The rear body of our forklift, about 520 kg with its ballast, hangs behind two upright plates. Design the piece that joins them on each side.

Upright and body side plate are both 10 mm thick, with flush outer faces, and meet edge to edge. Coordinates are y back from the front axle and z up from the floor. The upright has eight M10 threads: y = 714 and 766 at z = 434, then three more pairs, each 23 farther back and 49 higher. The body's floor has seven M10 threads in its edge, behind the side plate, at z = 437.5 and from y = 920 in steps of 49.

An angle occupies everything below z = 408. A 44 mm washer sits on the upright at y = 821, z = 626. The body's centre of mass is at y = 1,217. In the worst case the rear wheels carry nothing. The joint must come apart for repair.

With the rear wheels unloaded, each side carries 2.55 kN, 442 mm behind the middle of the upright's bolts: 1.13 kN m. The farthest bolt then sees about 3.3 kN. An M10 tightened to 60 N m clamps with some 30 kN and holds about 9 kN by friction on bare steel, so the joint does not slip. The clamped faces are therefore masked when the plate is painted.

A flat plate of 6 mm S355, laser-cut, lies across the seam. It is 188 mm high, from z = 412 to 600, which leaves 4 mm to the angle below and 4 mm to the washer above. Bending stays near 30 MPa.

Its front edge slopes with the bolt rows, about 20 mm from the first one, and the rear end is at y = 1,232. All fifteen holes are 11 mm. The corners are rounded.

The model, in FreeCAD:

```python
"""Splice plate, drawn in side view: X is the brief's y, Y is its z, and Z runs through the thickness."""

import math

import FreeCAD as App
import Part
from FreeCAD import Vector

CLEAR = {4: 4.5, 5: 5.5, 6: 6.6, 8: 9, 10: 11, 12: 13.5, 16: 17.5}
LAP_T = 6
LAP_Z0 = 412
SPLICE_TOP, SPLICE_Y = 594, (706, 768, 1232)
SPLICE_BOLTS = [(714 + 52 * i + 23 * k, 434 + 49 * k) for i in range(2) for k in range(4)]
FLOOR_Z = 425
FLOOR_T = 25
FLOOR_BOLTS = [(920 + 49 * k, FLOOR_Z + FLOOR_T / 2) for k in range(7)]


def outline(points, radii):
    """A polygon; radii: {corner number: radius}."""
    corners = [Vector(x, y, 0) for x, y in points]
    n = len(corners)
    arcs = []
    for k, corner in enumerate(corners):
        r = radii[k]
        to_last = (corners[k - 1] - corner).normalize()
        to_next = (corners[(k + 1) % n] - corner).normalize()
        inward = (to_last + to_next).normalize()
        half = to_last.getAngle(to_next) / 2
        setback = r / math.tan(half)
        middle = corner + inward * (r / math.sin(half) - r)
        arcs.append((corner + to_last * setback, middle, corner + to_next * setback))

    edges = []
    for k, (start, middle, end) in enumerate(arcs):
        edges.append(Part.Arc(start, middle, end).toShape())
        edges.append(Part.LineSegment(end, arcs[(k + 1) % n][0]).toShape())
    return Part.Face(Part.Wire(edges))


def holes(points, d):
    """Through holes along Z."""
    return [Part.makeCylinder(d / 2, LAP_T + 2, Vector(x, y, -1)) for x, y in points]


low, high, back = SPLICE_Y
plate = outline(
    [(low - 24, LAP_Z0), (back, LAP_Z0), (back, SPLICE_TOP + 6), (high + 2, SPLICE_TOP + 6)],
    {0: 5, 1: 8, 2: 8, 3: 10},
).extrude(Vector(0, 0, LAP_T))

result = plate.cut(holes(SPLICE_BOLTS + FLOOR_BOLTS, CLEAR[10]))
Part.show(result)
```
